- Needed: 225,000 a year. The part joins a push-in wire to a header pin at 24 V, 8 A, with at most 30 K rise, and supports the clamp spring.
- Origin: header rim, 1.8 mm to +x of the pin's axis; z up.
- Pin: 1 x 1 mm, full section from z = −8 to −2.6. Five contacts and the plug's hooks together let go at 10 to 50 N.
- Wire: up to 2.9 mm across, from above, lying on a face at x = −1.6; pulled with up to 50 N.
- Spring: y −2 to 1.1. Its bow, 2.25 mm in outer radius about x = 5.9, z = 10.85, bears up and to +x. Its tail bears down at z = 1.4; its leg presses toward −x at z = 6.6.
- Pusher: runner x 1.85 to 2.75, reaching y = 2.05, lower end z = 8.5; shoulder z = 12.3. It needs side guidance and a stop after 3 mm.
- Plastic chamber: 4.25 mm wide, z 0.8 to 13.8 (9.4 left of x = 1.7), x −2.3 to 8.2 (−3 to 8.9 above z = 4.2). A floor slot, 0.8 x 3.8 mm at x = −1.9, leads to a pocket ending at z = −7.9.

Clamping a wire against plastic would let the contact force fade as the plastic creeps. I therefore fold current bar, roof, back and floor from one side wall, so the spring's force closes within metal. Brass C260, 0.6 mm thick, conducts and flexes. At 225,000 a year it is blanked, folded to 0.5 mm inner radii and tinned.

The current bar runs straight on into the fork, with no joint between wire and pin. The fork is 0.7 mm open, so the 1 mm pin spreads each tine by 0.15 mm. The slit continues about 4 mm above the pin's tip to give the tines length to bend. At their narrowest they carry 8 / (2 × 1.05 × 0.6) = 6.3 A/mm²; the temperature rise is to be tested.

A slot 1.1 mm wide in the side wall guides the pusher's 0.9 mm runner. The wall's edge at z = 9.3 and the slot's end stop the pusher after 3 mm.

The frame is 4 mm wide and 12.9 mm high, which leaves it slightly loose in the chamber, so the fork can follow its pin.

The part in CadQuery (millimetres):

```python
"""Plug contact. A frame that takes all the spring's force and floats in its chamber; its current bar ends in a fork, 0.7 open for the header's pin."""

import math

import cadquery as cq

LEAD_IN = 0.3
BODY_H = 9.4
BODY_PLAY = 0.2
FLOOR_H = 0.8
PUSHER_X = 2.75
PUSHER_T = 1.8
PUSHER_STROKE = 3
RUNNER_W = 0.9
RUNNER_R = 0.4
RUNNER_LOW = 8.5
CONTACT_T, CONTACT_R, CONTACT_W, CONTACT_X = 0.6, 0.5, 4, -1.6  # x of the face that the wire lies on
CONTACT_TOP, CONTACT_LOW, CONTACT_TIP = BODY_H - 0.1, 4.2, -7.7
SPRING_T = 0.45
SPRING_R = 1.8
BOW_X = 5.9
BOW_Z = 10.85


def symmetric(half):
    """A closed outline from its right half."""
    return half + [(-u, *rest) for u, *rest in reversed(half) if u]


BOW_OUT = SPRING_R + SPRING_T
WEB_LEFT, WEB_RIGHT, WEB_LOW, WEB_TOP = CONTACT_X + CONTACT_R, BOW_X + BOW_OUT - CONTACT_R, FLOOR_H + CONTACT_T + CONTACT_R, BOW_Z + BOW_OUT - CONTACT_R
GUIDE_X, GUIDE_W = PUSHER_X - (PUSHER_T + BODY_PLAY) / 2, RUNNER_W + BODY_PLAY
GUIDE_EDGE = [(CONTACT_TOP, LEAD_IN), (RUNNER_LOW - PUSHER_STROKE, RUNNER_R + BODY_PLAY / 2)]
GUIDE = [(GUIDE_X, *corner) for corner in GUIDE_EDGE] + [(GUIDE_X + GUIDE_W, *corner) for corner in reversed(GUIDE_EDGE)]
CONTACT_WEB = [(WEB_LEFT, CONTACT_LOW), (WEB_LEFT, CONTACT_TOP), *GUIDE, (4, CONTACT_TOP), (4, WEB_TOP), (WEB_RIGHT - 0.6, WEB_TOP),
               (WEB_RIGHT, WEB_TOP - 0.6), (WEB_RIGHT, 8.4), (6, WEB_LOW + 0.6, 1), (2.8, WEB_LOW), (WEB_LEFT + 0.6, WEB_LOW), (WEB_LEFT + 0.6, CONTACT_LOW)]
CONTACT_FOLDS, FLANGE = [CONTACT_WEB[k:k + 2] for k in (0, 7, 9, 12)], CONTACT_W - CONTACT_T - CONTACT_R
CONTACT_FORK = [(FLANGE - CONTACT_W / 2, CONTACT_LOW, 0), (FLANGE - CONTACT_W / 2, CONTACT_LOW - 0.8, 0.3), *symmetric([
    (1.8, CONTACT_LOW - 0.8, 0), (1.6, CONTACT_TIP, 0.3), (0.8, CONTACT_TIP, 0), (0.3, CONTACT_TIP + 1, 0.7), (0.6, CONTACT_TIP + 2, 1), (0.5, 2.1, 0.45)]),
    (-CONTACT_W / 2, CONTACT_LOW, 0)]


def outline(corners):
    """A sketch from its corners (u, v) or (u, v, radius)."""
    sketch = cq.Sketch().face(cq.Wire.makePolygon([cq.Vector(*corner[:2]) for corner in corners], close=True))
    for u, v, *radius in corners:
        if any(radius):
            sketch = sketch.vertices(cq.selectors.NearestToPointSelector((u, v, 0))).fillet(radius[0]).reset()
    return sketch


def bent_flange(plane, length):
    """A flange that bends out of the web and then stands square to it."""
    inner, outer = CONTACT_R, CONTACT_R + CONTACT_T
    bend, end = CONTACT_T / 2 + CONTACT_R, CONTACT_W - CONTACT_T / 2
    s = math.sqrt(0.5)
    return (
        cq.Workplane(plane)
        .moveTo(0, bend - inner)
        .threePointArc((inner * s, bend - inner * s), (inner, bend))
        .lineTo(inner, end)
        .lineTo(outer, end)
        .lineTo(outer, bend)
        .threePointArc((outer * s, bend - outer * s), (0, bend - outer))
        .close()
        .extrude(length)
    )


wall = cq.Plane.named("XZ", origin=(0, (CONTACT_W - CONTACT_T) / 2, 0))
contact = cq.Workplane(wall).placeSketch(outline(CONTACT_WEB)).extrude(CONTACT_T / 2, both=True)
for fold in CONTACT_FOLDS:
    start, end = (wall.toWorldCoords(corner) for corner in fold)
    across = cq.Plane(start, wall.zDir.cross(end - start), end - start)
    contact = contact.union(bent_flange(across, (end - start).Length))
fork = (
    cq.Workplane("YZ", origin=(CONTACT_X - CONTACT_T / 2, 0, 0))
    .placeSketch(outline(CONTACT_FORK))
    .extrude(CONTACT_T / 2, both=True)
)

result = contact.union(fork)
```
